To sense grass, a mower's circuit board needs a conductor that reaches down into a hollow plastic pin near the turf, 10,000 a year. The board is 1.6 mm thick and has a plated hole of 2 mm for it; the pin's floor lies 30 mm below the board's underside, and its bore narrows from 5.4 mm at the top to 4.8 mm there. The conductor should come as close to the floor as it can without pressing on it, must not shift as the mower shakes, and may get damp.

Capacitance grows with area and nearness, so the electrode fills the pin: a flat brass strip, 4 mm wide and 0.76 mm thick. Its diagonal of 4.1 mm passes the 4.8 mm bore. Brass takes solder directly and does not rust.

The leg is 29.7 mm long, which leaves 0.3 mm above the floor; touching it would push on the solder joint. At the top the strip steps in to a tail 1.6 mm wide, whose diagonal of 1.8 mm fits the 2 mm hole. The two shoulders stop against the board's underside and set the depth without a jig. The tail is 3.5 mm long, so 1.9 mm stands out above the board for the solder. Being flat, the piece is blanked in one stroke, and its corners are rounded so that it slides into the pin.

The model, in CadQuery:

```python
"""Probe electrode. Flat in xy; it reaches the floor of a hollow pin."""

import cadquery as cq

PROBE_Z = 36
BOARD_Z = 68
ELECTRODE_LIFT = 0.3
ELECTRODE_WIDTH = 4
ELECTRODE_SHEET = 0.76
ELECTRODE_TAIL = (1.6, 3.5)
CUP_FLOOR = 2
PROBE_LEG = BOARD_Z - PROBE_Z - CUP_FLOOR - ELECTRODE_LIFT

# The tail, the shoulder that stops under the sensor board on y = 0, and the leg down to the given end.
tail, tail_length = ELECTRODE_TAIL
tail_part = (
    cq.Workplane("XY")
    .box(tail, tail_length, ELECTRODE_SHEET, centered=(True, False, False))
    .edges("|Z and >Y")
    .fillet(0.4)
)
leg = (
    cq.Workplane("XY", origin=(0, -PROBE_LEG, 0))
    .box(ELECTRODE_WIDTH, PROBE_LEG, ELECTRODE_SHEET, centered=(True, False, False))
    .edges("|Z and >Y")
    .fillet(0.4)
    .edges("|Z and <Y")
    .fillet(0.8)
)

result = leg.union(tail_part)
```
